Joins a robot's soft, fingerless hand to its forearm.

- Forearm: aluminium tube, 25 mm outside, 22 mm inside. Two 3.4 mm cross holes face each other, 11 mm from its end.
- Hand: a flat face with a round stub in the middle, 19.6 mm across and 8 mm long, which holds an M5 threaded insert, 8 mm long, flush with its end.
- The hand's face, the datum, is 26 mm beyond the tube's end.
- The hand wears out and must be replaceable after the forearm is finished. A hex key can come down the tube's middle from the elbow end, through a 5 mm hole in the plug that is already glued in there.
- Load: 28 N across the hand, 60 mm beyond its face.
- The joint to the tube must have no play, and is never opened.
- Ten a year.

Every surface but the cross thread is round about one axis, so I turn it from 6061 bar. The load is small: 28 x 0.086 = 2.4 N m where the tube begins. What matters is freedom from play.

The spigot is 21.7 mm across and 20 mm long. In the 22 mm bore that leaves 0.15 mm all round for epoxy, which fills the gap and never works loose. An M3 cross thread, 11 mm in, takes two screws that set the angle while the glue cures.

The body is 26 mm long and grows from 30 mm at the tube to 36 mm at the hand. A 20 mm socket, 8 mm deep, centres the stub. The hand's M5 screw sits inside: a 10 mm bore runs 32 mm in from the spigot's end and leaves 6 mm of metal under the head. An M5 x 12 then reaches 6 mm into the insert, and the key gets to it down the tube. The screw's 8.5 mm head can't pass the plug's 5 mm hole, so the screw must be in the wrist before the wrist is glued, and it stays there for good. While a hand is changed, the wrist points down, so that the screw stays in its bore.

CAD program (build123d, mm):

```python
"""Wrist."""

from build123d import *

CLEAR = {2.5: 2.9, 3: 3.4, 4: 4.5, 5: 5.5}  # ISO 273 medium
HEAD_ROOM = {3: 6.5, 4: 8, 5: 10}  # ISO 4762 heads
LEAD_IN = 0.5
TUBE_D = 25
TUBE_WALL = 1.5
SPIGOT_L = 20
CROSS_AT = 11
BOND_LINE = 0.15
SPIGOT_D = TUBE_D - 2 * TUBE_WALL - 2 * BOND_LINE
WRIST_D, WRIST_L, WRIST_SUNK, STUB_D, STUB_L = 36, 26, 32, 20, 8
Y = Vector(0, 1, 0)
Z = Vector(0, 0, 1)
CUT = Mode.SUBTRACT
UNDER = (Align.CENTER, Align.CENTER, Align.MAX)


def outline(*corners):
    """A sketch through corners (u, v, radius)."""
    with BuildSketch() as sketch:
        Polygon(*[c[:2] for c in corners], align=None)
        for u, v, radius in corners:
            if radius:
                fillet(sketch.vertices().sort_by_distance((u, v, 0))[0], radius)
    return sketch.sketch


def turned(*profile):
    """Revolves (radius, z) points about Z."""
    revolve(Plane.XZ * outline(*[(r, z, 0) for r, z in profile]), Axis.Z)


def mouths(points, out):
    return Locations(*[Plane(p, z_dir=out).location for p in points])


def drill(points, out, diameter, depth):
    with mouths(points, out):
        Cylinder(diameter / 2, depth, align=UNDER, mode=CUT)


def taper(points, out, wide, narrow):
    with mouths(points, out):
        Cone(narrow / 2, wide / 2, (wide - narrow) / 2, align=UNDER, mode=CUT)


def counterbore(points, out, size, depth, sunk):
    drill(points, out, CLEAR[size], depth)
    drill(points, out, HEAD_ROOM[size], sunk)


def seat(points, out, diameter, depth):
    """A bore with its lead-in."""
    drill(points, out, diameter, depth)
    taper(points, out, diameter + 2 * LEAD_IN, diameter)


def spigot_profile(top):
    """The part of the wrist that enters the tube, whose end is at z = top."""
    return [(SPIGOT_D / 2 - 1, top - SPIGOT_L), (SPIGOT_D / 2, top - SPIGOT_L + 1), (SPIGOT_D / 2, top)]


def wrist_profile():
    """From the hand's face at z = 0 back into the tube."""
    return [*spigot_profile(-WRIST_L), (WRIST_D / 2 - 3, -WRIST_L), (WRIST_D / 2 - 1, 4 - WRIST_L), (WRIST_D / 2, -LEAD_IN), (WRIST_D / 2 - LEAD_IN, 0)]


profile = wrist_profile()
with BuildPart() as part:
    turned(*profile, (0, 0), (0, profile[0][1]))
    seat([Z * 0], Z, STUB_D, STUB_L)
    counterbore([Z * profile[0][1]], -Z, 5, -profile[0][1], WRIST_SUNK)
    drill([Vector(0, SPIGOT_D / 2, -WRIST_L - CROSS_AT)], Y, 3, SPIGOT_D)

result = part.part
```
